This carriage joins a riveting head to its vertical slide. Datum: the rail seat, x along travel toward the motor, y across.

- Four rail blocks at x ±53, y ±90, tops at z 40; M6 threads 50 x 35 mm, 9 mm deep.
- Screw axis at z 52. Its nut bracket, 114 mm wide and 23 thick, bolts on at x −42 with four M8 at y ±48, z 52 and 77.
- A bearing housing 88 mm wide and 79 high must pass under the motor end; nearer the bracket only the 50 mm nut.
- A fixed cover, 240 mm wide, lies at z 95.
- The head's spacers sit at z 89, y ±130: M8 at x ±24 and ±72, and a 10 mm dowel at x 0.
- Switch flag below: M4 at x ±9, y −56, z 40.

Forming pushes 12 kN along x, away from the bracket, on the tool's axis at z 215. Twenty a year.

The carriage has to fill the height between z 40 and 89 and still let the bearing housing run through it. I cut it from C45 plate, grind it, and mill it from both sides: 176 x 276 x 49 mm.

The tunnel is 92 mm wide and reaches z 80, which clears the housing by 2 mm a side and 1 mm above. A roof of 9 mm remains. Nearer the bracket the tunnel narrows to 56 mm, enough for the nut, and leaves solid metal for the M8 threads. A notch 46 x 128 mm takes the bracket.

The nut holds against forming on the screw's axis, level with the bracket's lower two screws, so these take it all: 6 kN each, or 6,000 / 36.6 = 164 MPa.

The tool's axis lies 215 − 52 = 163 mm higher, so forming also tilts the carriage with 12,000 x 0.163 = 1,956 N m. The blocks, 106 mm apart, hold this with 18.5 kN a pair. The pair on the bracket's side is pulled, and its eight M6 screws take 2.3 kN each, or 2,307 / 20.1 = 115 MPa. Class 12.9 screws, with a proof stress of 970 MPa, carry both loads.

The sides reach past the cover as ears 19 mm thick, which hold the spacers' threads and dowels. The block screws sink 26 mm, so M6 x 30 enters each block by 7 mm.

The part in CadQuery (millimetres):

```python
"""Z carriage."""

import cadquery as cq

BLOCK_H = 40
BLOCK_HOLES = (50, 35)
RAIL_Y = 90
CARRIAGE_TOP, EAR_Y, EAR_Z = 89, 115, 70
NOTCH_L, NOTCH_W, NOTCH_R = 46, 128, 7  # room for the nut bracket
TUNNEL_TOP, TUNNEL_W, THROAT_W, THROAT_L, TUNNEL_R = 80, 92, 56, 45, 11  # the carriage passes over the bearing housing
BRACKET_BOLTS = [(y, z) for y in (-48, 48) for z in (52, 77)]
SWITCH_Y = -56
CAM_HOLES = 18
Z_BLOCK_X = 53
Z_CARRIAGE_L = 176
Z_CARRIAGE_W = 276
Z_SPACER_W = 16
Z_SPACER_BOLTS_X = (-72, -24, 24, 72)
Z_SPACER_Y = (Z_CARRIAGE_W - Z_SPACER_W) / 2
SCREWS = {4: (0.7, 4.5, 7, 8, 3), 5: (0.8, 5.5, 8.5, 10, 4), 6: (1, 6.6, 10, 11, 5), 8: (1.25, 9, 13, 14, 6), 10: (1.5, 11, 16, 18, 8)}
LEAD_IN = 0.5


def grid(dx, dy, x=0, y=0):
    return [(x + i * dx / 2, y + j * dy / 2) for i in (-1, 1) for j in (-1, 1)]


def tap(places, m, depth):
    """A blind thread, with the tap drill three pitches deeper."""
    pitch = SCREWS[m][0]
    return places.cboreHole(round(m - pitch + 0.01, 1), m, depth, depth + 3 * pitch)


def block_holes(block_x):
    return [p for x, y in grid(2 * block_x, 2 * RAIL_Y) for p in grid(*BLOCK_HOLES, x, y)]


Z_SPACER_BOLTS = [(x, side * Z_SPACER_Y) for x in Z_SPACER_BOLTS_X for side in (-1, 1)]
Z_DOWELS = [(0, side * Z_SPACER_Y) for side in (-1, 1)]
length = Z_CARRIAGE_L
width = Z_CARRIAGE_W

start, height = -length / 2, CARRIAGE_TOP - BLOCK_H
face, step = start + NOTCH_L, start + NOTCH_L + THROAT_L

ears = cq.Workplane("XY", origin=(0, 0, EAR_Z)).rect(length, width).extrude(CARRIAGE_TOP - EAR_Z)
notch = (
    cq.Workplane("XY", origin=(start, 0, BLOCK_H))
    .rect(2 * NOTCH_L, NOTCH_W)
    .extrude(height)
    .edges("|Z")
    .fillet(NOTCH_R)
)
tunnel = (
    cq.Workplane("XY", origin=(step + length / 2, 0, BLOCK_H))
    .rect(length, TUNNEL_W)
    .extrude(TUNNEL_TOP - BLOCK_H)
    .edges("|Z")
    .fillet(TUNNEL_R)
)
throat = (
    cq.Workplane("XY", origin=(face, 0, BLOCK_H))
    .rect(2 * THROAT_L + 2, THROAT_W)
    .extrude(TUNNEL_TOP - BLOCK_H)
)

part = (
    cq.Workplane("XY", origin=(0, 0, BLOCK_H))
    .rect(length, 2 * EAR_Y)
    .extrude(height)
    .union(ears)
    .cut(notch)
    .cut(tunnel.union(throat))
)

top = cq.Workplane("XY", origin=(0, 0, CARRIAGE_TOP))
part = (
    part.copyWorkplane(top)
    .pushPoints(block_holes(Z_BLOCK_X))
    .cboreHole(SCREWS[6][1], SCREWS[6][3], 26)
)
part = part.copyWorkplane(top).pushPoints(Z_SPACER_BOLTS).hole(8)
part = part.copyWorkplane(top).pushPoints(Z_DOWELS).cskHole(10, 10 + 2 * LEAD_IN, 90)

notch_wall = cq.Workplane("ZY", origin=(face, 0, 0))
part = tap(part.copyWorkplane(notch_wall).pushPoints([(z, y) for y, z in BRACKET_BOLTS]), 8, 20)

underside = cq.Workplane("YX", origin=(0, 0, BLOCK_H))
cam_holes = [(SWITCH_Y, side * CAM_HOLES / 2) for side in (-1, 1)]
part = tap(part.copyWorkplane(underside).pushPoints(cam_holes), 4, 12)

result = part
```
